- Turns a worm's rotation into the crank motion that strokes a spindle: worm at 1,720 rpm, about 75 strokes a minute.
- Datum: the wheel's axis and middle plane.
- Worm: hardened steel, single start, right hand, pitch diameter 36, tip 42, axial pitch 9.458, pressure angle 20 degrees. Its axis is 52.62 away, square to the wheel's.
- Two steel brackets, each 10 thick with a 54 mm bore, carry the wheel. Their inner faces are 13 from the middle plane.
- An 8 mm crank pin at 19.05 radius drives two links, whose inner faces are 24 from the middle plane.
- Stroke force up to 330 N, or 6.3 N m.
- Rim always in SAE 90 gear oil.
- Yearly need: 1,500.

1,720 / 75 gives 23 teeth. CuSn12 bronze runs well on a hardened worm and can also be its own bearing, so I turn wheel and journals in one piece from cast bar.

The links lie outside the brackets, so the crank pin has to pass through the journals. At 19.05 radius its hole reaches 23 mm from the axis. Journals of 53.9 mm fit the brackets and leave 3.9 mm of bronze outside it. The stroke force presses on them with only 330 / (2 × 53.9 × 10) = 0.3 MPa. Shoulders of 60 mm run against the brackets with 0.15 mm a side.

The 24 mm wide rim is throated round the worm, so the teeth touch it along a line instead of at a point. They are ball-milled gap by gap on a rotary axis, with round roots and 0.3 mm of backlash. The pin's seat is reamed to 7.98 for a press fit.

CAD program (FreeCAD, mm):

```python
"""Worm wheel. Its throated teeth wrap the worm and touch it along a line. Its two shoulders are its journals, and the crank pin passes through them."""

import FreeCAD as App
import Part
from FreeCAD import Vector
from math import asin, atan2, cos, degrees, hypot, pi, radians, sin, tan

SIDES = (1, -1)
UP = Vector(0, 0, 1)
STROKE = 38.1
LINK_X = 24
PIN_D = 8
CRANK = STROKE / 2
PIN_SEAT_D = PIN_D - 0.02
MODULE, TEETH, PRESSURE_ANGLE, BACKLASH = 3, 23, 20, 0.3
WORM_PD = 36
LEAD_ANGLE = asin(MODULE / WORM_PD)
LEAD = pi * MODULE / cos(LEAD_ANGLE)
WHEEL_PD, WHEEL_D = TEETH * LEAD / pi, 78
WHEEL_Y = (WORM_PD + WHEEL_PD) / 2
WHEEL_W = 24
JOURNAL_D = 54
BRACKET_X = 13


def polar(radius, angle):
    return radius * cos(radians(angle)), radius * sin(radians(angle))


def turned(profile):
    """Revolves (diameter, z) points about the z axis."""
    points = [Vector(d / 2, 0, z) for d, z in profile]
    face = Part.Face(Part.makePolygon(points + points[:1]))
    return face.revolve(Vector(0, 0, 0), UP, 360)


WORM_TIP_D, WORM_ROOT_D = WORM_PD + 2 * MODULE, WORM_PD - 2.5 * MODULE
WHEEL_THROAT_R, WHEEL_ROOT_R = WORM_PD / 2 - MODULE, WORM_TIP_D / 2 + MODULE / 4  # from the worm's axis


def wheel_flank(z, share, side):
    """The point of the wheel that a flank of the worm touches, z along the wheel, and that share of the way from the worm's tip to its root."""
    tip = ((WORM_TIP_D / 2 + 0.1) ** 2 - z ** 2) ** 0.5
    y = tip + (WORM_ROOT_D / 2 - tip) * share
    r, rise, lean = hypot(z, y), LEAD / (2 * pi), tan(radians(PRESSURE_ANGLE))
    flank = rise * atan2(z, y) + side * (LEAD / 4 + BACKLASH / 2 - (r - WORM_PD / 2) * lean)
    contact = (y - WORM_PD / 2) / (rise * z / r ** 2 + side * lean * y / r)
    return polar(hypot(WHEEL_Y - y, contact), degrees(atan2(contact, WHEEL_Y - y) - (contact - flank) / (WHEEL_PD / 2)))


def wheel_root(z, radius=WHEEL_ROOT_R):
    """The middle of a gap, at that radius from the worm's axis."""
    y = (radius ** 2 - z ** 2) ** 0.5
    return polar(WHEEL_Y - y, degrees(LEAD / pi * atan2(z, y) / WHEEL_PD))


def wheel_gap_section(z):
    """The gap that the worm's thread rolls through, at z along the wheel; it opens along x, and its root is round."""
    shares = [k / 4 for k in range(5)]
    left, right = ([Vector(*wheel_flank(z, share, side), z) for share in shares] for side in SIDES)
    left_flank, right_flank = Part.BSplineCurve(), Part.BSplineCurve()
    left_flank.interpolate(Points=left, Parameters=shares)
    right_flank.interpolate(Points=right[::-1], Parameters=shares)
    return Part.Wire([
        left_flank.toShape(),
        Part.LineSegment(left[-1], right[-1]).toShape(),
        right_flank.toShape(),
        Part.Arc(right[0], Vector(*wheel_root(z), z), left[0]).toShape(),
    ])


def wheel_gap():
    sections = [wheel_gap_section((WHEEL_W + 1) * k / 6) for k in range(-3, 4)]
    return Part.makeLoft(sections, True, False, False, 8)


WHEEL_END, WHEEL_THRUST, JOURNAL = LINK_X - 0.2, BRACKET_X - 0.15, JOURNAL_D - 0.1
WHEEL_HALF = [(0, WHEEL_END), (JOURNAL - 1, WHEEL_END), (JOURNAL, WHEEL_END - 0.5), (JOURNAL, WHEEL_THRUST), (60, WHEEL_THRUST), (60, WHEEL_W / 2),
              (WHEEL_D - 3, WHEEL_W / 2), (WHEEL_D, WHEEL_W / 2 - 1.5)]


def wheel_blank():
    blank = turned([(d, side * z) for side in SIDES for d, z in WHEEL_HALF[::side]])
    blank = blank.cut(Part.makeTorus(WHEEL_Y, WHEEL_THROAT_R))
    # the seam of the turned faces lies in a gap, so that no tooth is split
    return blank.rotated(Vector(0, 0, 0), UP, 180 / TEETH)


gap = wheel_gap()
gaps = [gap.rotated(Vector(0, 0, 0), UP, (180 + 360 * k) / TEETH) for k in range(TEETH)]
wheel = wheel_blank().cut(gaps)
wheel = wheel.cut(Part.makeCylinder(PIN_SEAT_D / 2, 2 * WHEEL_END, Vector(0, CRANK, -WHEEL_END), UP))

result = wheel
Part.show(result)
```
